Needed: the turning shell of a track roller, for sixteen bottom and two top rollers on each undercarriage, 900 a year. Lengths are from its middle plane.

- Track: the roller's axis is 67 above the track's face. Two rows of guide horns run under its middle, 73 across at the foot, 60 at the tip, 29 high.
- Two pressed bushes, 34 outside, 16 long, with flanges of 42 × 2 whose faces are at ±29.3, on a fixed shaft of 30.
- Two metal face seals, 51 across, 16 long, lapped faces at ±38.5. Each rubber load ring, 5 thick, needs a 10 degree ramp.
- Fixed collars, 60 across, enter from both ends; beyond ±49.5 they are 78 across.
- Brackets stand at ±57.
- It must hold its own oil, reach bushes and seals with it, and be filled from outside.
- Load 12 kN at about 120 rpm, in grit.

Two treads 134 across run on the rubber outside the horns, and a waist of 68 between them lets the horns pass with 4 mm below their tips. The treads begin 39 from the middle, 2.5 mm outside the horns' feet, so their flanks guide the track. C45, turned from a sawn slug, lets treads and flanks be induction hardened while the core stays tough.

Both bush seats are one bore, cut in one holding, so the bushes line up. Between them a chamber 50 across and 26.6 long holds about 33 ml round the shaft. Two 3 mm holes at each end carry oil past the bush flanges to the seals. The waist's wall is 9 mm, enough for an M10x1 plug sunk below the surface, clear of the horns. At each end a bore of 62 leaves a 1 mm gap round the collar, and the face is dished to make room for its wider part.

The part in CadQuery (millimetres):

```python
"""Roller shell."""

import math
import cadquery as cq

ROLLER_R = 67
BEAM_W, BEAM_T, BEAM_R = 150, 8, 10  # of S355MC, the cold-forming grade, which bears a bend radius of one thickness
SHELL_HALF, DISH_HALF, DISH_R = 55, 48, (47, 60)
WAIST_R, WAIST_HALF, TREAD_IN, RIM_BREAK = 34, 32, 39, 2
BUSH_OD = 34
BUSH_L = 16
BUSH_RIM = 2
SEAL = (38, 51, 16, 2, 5)  # duo-cone face seal: bore, outside, length between its cups' floors, gap between the cups, cord of the load rings
SEAL_RAMP, SEAL_LIP, SEAL_ROOM = 10, 0.4, 1.5  # each cup has a ramp behind a lip, and is SEAL_ROOM larger than the seal there
SLEEVE_L = 17
END_PLAY = 0.2
COLLAR_D, COLLAR_T, LABYRINTH = 60, 8, 1
SHIM_T = 1.5
CHAMBER_R, OIL_HOLE_D, OIL_HOLE_R = 25, 3, 23  # with the seals' rooms, each wheel holds about 50 ml
OIL_PLUG = (10, 1)
INSIDE = BEAM_W / 2 - BEAM_T
BRACKET_Y = INSIDE - BEAM_R
CARRIER_HALF = BRACKET_Y - SHIM_T
COLLAR_FACE = CARRIER_HALF - 1
COLLAR_FLOOR = COLLAR_FACE - COLLAR_T
SEAL_AT = COLLAR_FLOOR - SEAL[2] / 2
BUSH_FACE = COLLAR_FLOOR - SLEEVE_L - END_PLAY


def polar(radius, degrees, centre=(0, 0)):
    return (centre[0] + radius * math.cos(math.radians(degrees)), centre[1] + radius * math.sin(math.radians(degrees)))


def both_ends(half):
    """A contour that runs from the middle out to +z, with its mirror image before it."""
    return [(r, -z) for r, z in reversed(half)] + half


def ramp(seal, depth):
    """Radius of a face seal's cup at a depth behind the lapped faces."""
    return seal[1] / 2 + SEAL_ROOM - (depth - seal[3] / 2 - 4 * SEAL_LIP) * math.tan(math.radians(SEAL_RAMP))


def seal_cup(seal, at, way):
    """The contour of a cup from its floor to its mouth; it lies on this side of lapped faces at that height."""
    floor, mouth, lip = seal[2] / 2, seal[3] / 2, seal[1] / 2 + SEAL_ROOM - SEAL_LIP
    contour = [(ramp(seal, floor), floor), (lip + SEAL_LIP, mouth + 4 * SEAL_LIP), (lip, mouth + 2 * SEAL_LIP), (lip, mouth + SEAL_LIP), (lip + SEAL_LIP, mouth)]
    return [(r, at + way * depth) for r, depth in contour]


CHAMBER_END, BUSH_SEAT, WHEEL_CUP = BUSH_FACE - BUSH_L, BUSH_FACE - BUSH_RIM, seal_cup(SEAL, SEAL_AT, -1)
WHEEL_BORE = [(BUSH_OD / 2, CHAMBER_END), (BUSH_OD / 2, BUSH_SEAT - 0.5), (BUSH_OD / 2 + 0.5, BUSH_SEAT), (CHAMBER_R, BUSH_SEAT), (CHAMBER_R, WHEEL_CUP[0][1]), *WHEEL_CUP,
              (COLLAR_D / 2 + LABYRINTH, WHEEL_CUP[-1][1]), (COLLAR_D / 2 + LABYRINTH, DISH_HALF - 0.5), (COLLAR_D / 2 + LABYRINTH + 0.5, DISH_HALF)]
OIL_HOLES = [polar(OIL_HOLE_R, angle) for angle in (90, 270)]


def oil_room():
    """The chamber between the bushes, and two holes from it to each seal: oil runs in at the lower, and air leaves by the upper."""
    chamber = cq.Workplane("XY").circle(CHAMBER_R).extrude(CHAMBER_END, both=True)
    holes = cq.Workplane("XY").pushPoints(OIL_HOLES).circle(OIL_HOLE_D / 2).extrude(BUSH_FACE, both=True)
    return chamber.union(holes)


SHELL_DISH = [(DISH_R[0], DISH_HALF), (DISH_R[1], SHELL_HALF)]
SHELL_RIM = [(WAIST_R, WAIST_HALF), (ROLLER_R - RIM_BREAK, TREAD_IN), (ROLLER_R, TREAD_IN + RIM_BREAK), (ROLLER_R, SHELL_HALF - RIM_BREAK), (ROLLER_R - RIM_BREAK, SHELL_HALF)]
WAIST_FILLET = 4

shell = (
    cq.Workplane("XZ")
    .polyline(both_ends(WHEEL_BORE + SHELL_DISH) + both_ends(SHELL_RIM)[::-1])
    .close()
    .revolve(360, (0, 0, 0), (0, 1, 0))
    .edges("%CIRCLE")
    .filter(lambda e: abs(e.radius() - WAIST_R) < 0.01)
    .fillet(WAIST_FILLET)
    .cut(oil_room())
    .cut(cq.Workplane("YZ").circle(OIL_PLUG[0] / 2).extrude(ROLLER_R))  # the oil filler
)

result = shell
```
